Under the polycarbonate window of a valve actuator, this part seals the window to the aluminium cover against hosing and flooding (IP67), at -20 to 50 °C. Centred on the cover's 46 mm sight hole are the window's flat flange, 66 mm across, and four M3 screws on a 56 mm circle, which pull a steel ring down on the flange; the cover is flat out to a radius of 36 mm, and the window should end up 1.2 mm above it. We need 3,000 a year.

What matters here, besides tightness, is that the screws don't bend the plastic flange. If the rubber lay only inside the screw circle, tightening would tip the flange over its edge, and polycarbonate cracks under lasting bending.

The ring therefore spans the whole flange, from 46 to 66 mm. The screws pass through the middle of its 10 mm width, with 3.3 mm of rubber on either side of each 3.4 mm hole. The inner 3.3 mm also stops water that creeps in along a screw.

It is cut from sheet of 1.5 mm and squeezed by a fifth, to 1.2 mm. The four M3 screws can't do that to a solid ring of nitrile. Rubber gripped between two faces can only give way at its free edges: 10 mm wide and of the usual 60 Shore (4 MPa), it resists with 1.33 x 4 x (1 + 3.33²) = 65 MPa. A fifth of that over 1,720 mm² is 22 kN, or 5.6 kN a screw, and a stainless M3 yields at about 2.3 kN. So the ring has four curved slots, 3.4 mm wide, on the 56 mm circle between the screws, each ending 3 mm short of the holes, and is of 40 Shore EPDM, of a grade that suits polycarbonate, in place of nitrile, whose plasticiser can crack the window. Silicone is as soft, but its vapour can leave an insulating film on the contacts of the switches under the cover. The two bands of 3.3 mm that remain, at 1.7 MPa, resist with 1.33 x 1.7 x (1 + 1.1²) = 5 MPa. A fifth of that over 1,260 mm² is 1.3 kN, or about 0.3 kN a screw. Nothing else stops the screws at 1.2 mm, so each gets 0.6 of a turn once the steel ring is snug: at a pitch of 0.5 mm, that is the 0.3 mm of squeeze. Rubber this soft also evens out the load between the cast cover and the moulded window.

A steel-rule die cuts both circles, the four holes and the slots in one stroke. The bore matches the sight hole, but squeezed rubber keeps its volume: even with the slots, a rim of about half a millimetre bulges into the view, which does no harm.

The part in CadQuery (millimetres):

```python
"""Window gasket."""

import cadquery as cq

CLEAR = {2: 2.4, 3: 3.4, 4: 4.5, 5: 5.5, 6: 6.6, 8: 9}

GASKET_T = 1.5
BEZEL_D = 66
SIGHT_D = 46
SLOT_W = 3.4
SLOT_LAND = 3  # rubber between a slot and a screw's hole

thick = GASKET_T

ring = (
    cq.Workplane("XY")
    .circle(BEZEL_D / 2)
    .circle(SIGHT_D / 2)
    .extrude(thick)
)

BEZEL_SCREWS = cq.Workplane("XY").polarArray(56 / 2, 45, 360, 4)
ring = ring.cut(BEZEL_SCREWS.circle(CLEAR[3] / 2).extrude(thick))

# Slots between the screws give the rubber room to bulge: a solid ring is too stiff for M3
slots = (
    cq.Workplane("XY")
    .circle(56 / 2 + SLOT_W / 2)
    .circle(56 / 2 - SLOT_W / 2)
    .extrude(thick)
    .rotate((0, 0, 0), (0, 0, 1), 45)  # the circles' seams go to a screw, where they are cut away
    .cut(BEZEL_SCREWS.circle(CLEAR[3] / 2 + SLOT_LAND).extrude(thick))
    .edges("|Z")
    .fillet(1)  # soft rubber tears from a sharp corner
)
ring = ring.cut(slots)

result = ring
```
